The receiver board of a small kit car stands on a single post, which sits on a crosswise rod, and on the front end of a lengthwise rail. Heights are above that rod's axis.

- Rod: hexagon, 6.2 mm over flats, 6.4 over its crush beads, 6.8 over its ribs.
- A side beam's face lies 3.1 mm to one side of the post's centre.
- Board: 1.6 mm thick, underside 25.95 mm up, with a 2.4 mm hole directly above the rod. A 2.2 x 6.5 mm tapping screw holds it.
- Rail: its top is also 25.95 mm up. Its front end lies under the board, 17.5 mm behind the post's centre and 12.3 mm to the side away from the side beam. The board only rests on it.
- The post must stand upright without turning on the rod.
- A plug pushed into the board's far corner with 10 N, about 12 mm outside the line from the post to the rail's end, tips it over that line, and bends the post by 120 N mm.
- Threaded on by hand; the screw is driven by a child.

20,000 a year, used indoors.

This post is an eye with a stem. The eye is 6.2 mm thick, so it sits flush against the side beam, and its twelve-point hole of 6.28 mm over the flats grips the rod's beads and cannot turn. Its ring is 9.7 mm across, which leaves about 1.3 mm of wall at the hole's points.

The stem is the kit's hexagon section and ends at 25.95 mm, so its tip is the board's seat. A 1.7 mm pilot hole, 6 mm deep, takes the 4.9 mm of screw that comes through the board. Below the tip's short lead-in, 1.3 mm of ABS remains between the pilot and the stem's grooves.

The 120 N mm from the plug gives about 9 MPa over 13 mm³ at a cross hole. Those five small holes stop short of the pilot.

Injection moulded, parted along the ribs; a side core forms the pilot hole.

The model, in CadQuery:

```python
"""Board post. An eye with a stem (along x) whose end takes the board's screw; it stands under the board."""

import math
import cadquery as cq

FLATS = 6.2  # across a shaft's flats, and a beam's thickness
PUSH_PLAY = 0.08  # a hole is this much larger than its shaft: only the beads grip
BEAD_H, BEAD_W, BEAD_AT = 0.1, 0.25, 1.15  # four crush beads make a push fit 0.12 tight: about 35 N in a beam, 20 N in an eye
STAR_CORNER, SHAFT_CORNER = 0.7, 0.3  # the hole's points are rounded, the shaft's edges broken
RIB_TIP = 3.4  # from a shaft's axis
RIB_T = 2.2
LEAD_IN = 0.6
DRAFT = 1
SMALL_HOLE, SMALL_PITCH = 1.6, 2.5
EYE_R = 4.85
END_HOLE = 1.7
END_HOLE_DEPTH = 6
COUPLER_R = 4.85
CELL_D = 14.3
CELL_H = COUPLER_R + CELL_D / 2
RAIL_H = CELL_H + CELL_D / 2 + RIB_TIP  # the rail's axis; the rail lies on the car's battery cell
BOARD_H = RAIL_H + RIB_TIP


def slope(angle):
    return math.tan(math.radians(angle))


def star(thickness):
    """The twelve-point hole."""
    hexagon = (
        cq.Workplane("XY")
        .polygon(6, FLATS + PUSH_PLAY, circumscribed=True)
        .extrude(thickness, both=True)
        .edges("|Z")
        .fillet(STAR_CORNER)
    )
    return hexagon.union(hexagon.rotate((0, 0, 0), (0, 0, 1), 30))


def shaft_section(size=1):
    """A hexagon with four grooves: ribs along x, flats with two crush beads each toward y."""
    corner, top, edge = FLATS / math.sqrt(3), FLATS / 2, FLATS / 2 * slope(30)
    quarter = [
        (RIB_TIP, (corner - RIB_TIP) / slope(30)),
        (corner - RIB_T / 2 * slope(30), RIB_T / 2),
        (edge + 0.1, RIB_T / 2),
        (edge, top - SHAFT_CORNER),
        (edge - SHAFT_CORNER, top),
        (BEAD_AT + BEAD_W / 2, top),
        (BEAD_AT, top + BEAD_H),
        (BEAD_AT - BEAD_W / 2, top),
    ]
    half = quarter + [(-x, y) for x, y in quarter[::-1]]
    return [(size * x, size * y) for x, y in half + [(-x, -y) for x, y in half]]


def shaft(start, end):
    """A length of kit shaft along x, flats toward z, with a lead-in at its free tip."""
    return (
        cq.Workplane("YZ", origin=(start, 0, 0))
        .polyline(shaft_section())
        .close()
        .workplane(offset=end - LEAD_IN - start)
        .polyline(shaft_section())
        .close()
        .workplane(offset=LEAD_IN)
        .polyline(shaft_section(0.85))
        .close()
        .loft(ruled=True)
    )


def row(first, last, pitch=SMALL_PITCH):
    """Places along x, from first toward last."""
    step = math.copysign(pitch, last - first)
    return [(first + k * step, 0) for k in range(int(abs(last - first) / pitch + 1e-6) + 1)]


def eye(thickness):
    """A ring round a star hole along z, with a square shoulder toward +x."""
    shoulder = [
        (0, -RIB_TIP - 0.5),
        (EYE_R + 0.05, -RIB_TIP - 0.2),
        (EYE_R + 0.05, RIB_TIP + 0.2),
        (0, RIB_TIP + 0.5),
    ]
    outline = cq.Sketch().circle(EYE_R).polygon([*shoulder, shoulder[0]]).clean()
    ring = cq.Workplane("XY").placeSketch(outline).extrude(thickness / 2, both=True, taper=DRAFT)
    return ring.cut(star(thickness))


small_holes = (
    cq.Workplane("XY")
    .pushPoints(row(EYE_R + 2, BOARD_H - END_HOLE_DEPTH - 1.5))
    .circle(SMALL_HOLE / 2)
    .extrude(FLATS, both=True)
)
end_hole = cq.Workplane("YZ", origin=(BOARD_H, 0, 0)).circle(END_HOLE / 2).extrude(-END_HOLE_DEPTH)

result = eye(FLATS).union(shaft(EYE_R - 0.1, BOARD_H)).cut(small_holes).cut(end_hole)
```
